- The lowest load level of a restaurant robot, and at once the lid over its electronics.
- Datum: the base's axis, heights from the floor.
- Surrounding ring: inside radius 257, top at z = 331.
- Column through the front edge: rear face at y = -172, half width 112 there and widening by 2 degrees a side toward the front, rear corners of 15 mm radius.
- Supports: four M4 standoffs ending at z = 300, at x = ±112, y = -125 and 130.
- Foam tape, 5 x 5 mm, has to be squeezed to 3.4 mm all round, against ring and column, at z = 324 to 329.
- Wiring underneath reaches z = 299.5.
- Load 10 kg. Spilled drinks must stay on top.
- It lifts and slides out to the rear for service.
- One per robot, 1,500 a year.

A lid that catches drinks has to be a dish. Its floor is at z = 312 and its rim at 334. The rim's radius of 253.8 leaves the tape its 3.4 mm against the ring.

The column breaks the rim, so there a 2.1 mm kerb stands 19 mm above the floor, which is how deep a spill can get, and short webs carry it on across the hollow rim. The notch follows the column with the same gap for the foam and leans 3 degrees, so that the mould can shut there.

Four cups sink through the floor to the standoffs at z = 300. Their 4.5 mm holes lie in the wet, so each screw needs a sealing washer, and the 10.5 mm bore has room for it.

It is ABS with a 3 mm wall. Three ribs across, 8 mm deep, and two along, 7 mm deep, stiffen the floor between the standoffs. The deepest end at z = 301, only 1.5 mm above the wiring, and that is too little. The ribbed floor has a bending stiffness of about 14,000 N mm. With 10 kg in the middle it would sag by 98 x 170² / (16π x 14,000) = 4 mm if it were clamped on the circle through the standoffs, and by 10 mm if it only lay on that circle, so the ribs press on cables at z = 299.5. The wiring's designer is therefore asked to tie it down by 11.5 mm, to z = 288 or lower between the standoffs, which leaves 3 mm under the deepest sag. The navigation computer's top is at z = 280, and a 6 mm motor lead that crosses a 2.5 mm brake lead there would reach z = 288.5, so the left motor's lead has to go round behind the computer. The webs of the column's feet, at x = ±90 to 93, climb from z = 264 at y = 89 to 294 at y = -100. At y = -30 they reach 283, so the 4 and 5 mm leads that cross them have to do so behind that line. The deck keeps its shape, but it can't take its 10 kg clear of the cables until the wiring lies that low.

The part in CadQuery (millimetres):

```python
"""Deck."""

import math
import cadquery as cq

WALL, DRAFT, SEAM = 3, 1, 0.5
LEAN = math.tan(math.radians(DRAFT))
SHUT_OFF = 3  # the draft of an edge at which a mould's halves shut on each other
RING_Z = 240
RING_TOP = 331
DECK_Z, DECK_RIM, DECK_R, DECK_DISH_R = 312, 334, 253.8, 242
DECK_KERB, KERB_T, SEAL, SEAL_Z, SEAL_GAP = 19, 2.1, (5, 5), 324, 3.4  # kerb and foam seal keep a spill out of the base
COLUMN_W = 234
COLUMN_LIP_Y = -222
COLUMN_BACK_Y = -172
COLUMN_BACK_R = 15
COLUMN_TAPER = 2
DECK_STAND_X, DECK_STAND_Y, DECK_STAND_H = 112, (-125, 130), 60
SIDES = (-1, 1)


def tan(degrees):
    return math.tan(math.radians(degrees))


def both(half):
    """A symmetric outline from its right half."""
    return [*half, *[(-p[0], *p[1:]) for p in reversed(half)]]


def outline(workplane, corners):
    """A polygon; a third number rounds that corner."""
    points = [c[:2] for c in corners]
    sketch = cq.Sketch().polygon([*points, points[0]])
    for u, v, radius in (c for c in corners if len(c) == 3):
        sketch = sketch.reset().vertices(cq.NearestToPointSelector((u, v, 0))).fillet(radius)
    return workplane.placeSketch(sketch.reset())


def turned(corners):
    """The solid of revolution about Z with that section."""
    return outline(cq.Workplane("XZ"), corners).revolve(360, (0, 0, 0), (0, 1, 0))


def beside(path, distance):
    """The path moved to its left, with its rounded corners about the same centres."""
    ways = [(cq.Vector(*b[:2]) - cq.Vector(*a[:2])).normalized() for a, b in zip(path, path[1:])]
    moved = []
    for point, a, b in zip(path, [ways[0], *ways], [*ways, ways[-1]]):
        p = cq.Vector(*point[:2]) + cq.Vector(-a.y - b.y, a.x + b.x) * (distance / (1 + a.dot(b)))
        moved.append((p.x, p.y, *[r - math.copysign(1, a.cross(b).z) * distance for r in point[2:]]))
    return moved


def pegs(places, z, diameter, length):
    """Drafted bosses or pockets with that diameter at their tip, on z, and their root above."""
    cone = cq.Solid.makeCone(diameter / 2, diameter / 2 + length * LEAN, length)
    return cq.Workplane("XY", origin=(0, 0, z)).pushPoints(places).eachpoint(lambda place: cone.moved(place), True)


DECK_STANDS = [(s * DECK_STAND_X, y) for s in SIDES for y in DECK_STAND_Y]
BACK_HALF = COLUMN_W / 2 - WALL - SEAM


def back_plan(inset, z):
    """The column's rear part in plan."""
    rear = BACK_HALF - (COLUMN_BACK_Y - COLUMN_LIP_Y) * tan(COLUMN_TAPER)
    path = [(BACK_HALF + 60 * tan(COLUMN_TAPER), COLUMN_LIP_Y - 60), (rear, COLUMN_BACK_Y, COLUMN_BACK_R), (0, COLUMN_BACK_Y)]
    return outline(cq.Workplane("XY", origin=(0, 0, z)), both(beside(path, inset)[:2]))


DECK_FACE = [(DECK_R, RING_TOP - 9), (DECK_R - 0.4, DECK_RIM, 5), (DECK_DISH_R, DECK_RIM, 5), (DECK_DISH_R - 7, DECK_Z, 9), (0, DECK_Z)]
DECK_UNDERSIDE = [(0, DECK_Z - WALL), (DECK_DISH_R - 4.7, DECK_Z - WALL, 12), (DECK_DISH_R + 1.9, DECK_RIM - 4), (DECK_DISH_R + 3.2, DECK_RIM - WALL),
                  (DECK_R - 4.5, DECK_RIM - WALL), (DECK_R - 3.3, DECK_RIM - 4.2), (DECK_R - WALL, RING_TOP - 9)]


def deck_notch(grow, z, height):
    """The deck's opening for the column, from z upward; it narrows as it rises, and leaves the seal its gap."""
    gap = SEAL_GAP + (SEAL_Z + SEAL[1] / 2 - z) * tan(SHUT_OFF)
    return back_plan(-gap - grow, z).extrude(height, taper=SHUT_OFF)


seat = RING_Z + DECK_STAND_H
_, _, brim, corner, middle = beside(DECK_FACE, WALL / 2)

kerb = deck_notch(KERB_T, DECK_Z - 1, DECK_KERB + 1).intersect(turned([brim[:2], corner, middle, (0, DECK_RIM)]))
deck = turned([*DECK_FACE, *DECK_UNDERSIDE]).union(kerb)

# they carry the kerb on across the hollow rim
webs = (
    back_plan(-SEAL_GAP - KERB_T - 0.3, DECK_RIM - 2)
    .extrude(-(DECK_RIM - 2 - DECK_FACE[0][1]), taper=DRAFT)
    .intersect(turned([corner[:2], (DECK_R - WALL / 2, corner[1]), (DECK_R - WALL / 2, DECK_RIM - 4), (DECK_R - 4, DECK_RIM - 2), (brim[0], DECK_RIM - 2)]))
)
deck = deck.union(webs)

underside = cq.Workplane("XY", origin=(0, 0, DECK_Z - WALL))
for y in (*DECK_STAND_Y, sum(DECK_STAND_Y) / 2):
    deck = deck.union(underside.center(0, y).rect(360, 1.8).extrude(-8, taper=DRAFT))
for x in (-DECK_STAND_X, DECK_STAND_X):
    deck = deck.union(underside.center(x, 15).rect(1.8, 350).extrude(-7, taper=DRAFT))

# Sunk screw seats: each cup stands on the face that is screwed down, and opens upward
bore, depth, hole = 10.5, DECK_Z - seat, 4.5
deck = (
    deck.union(pegs(DECK_STANDS, seat, bore + 2 * WALL - 1, depth - 1))
    .cut(pegs(DECK_STANDS, seat + WALL, bore, depth + 4))
    .cut(cq.Workplane("XY", origin=(0, 0, seat)).pushPoints(DECK_STANDS).circle(hole / 2).extrude(WALL))
)

deck = deck.cut(deck_notch(0, DECK_Z - 10, DECK_RIM - DECK_Z + 12))

result = deck
```
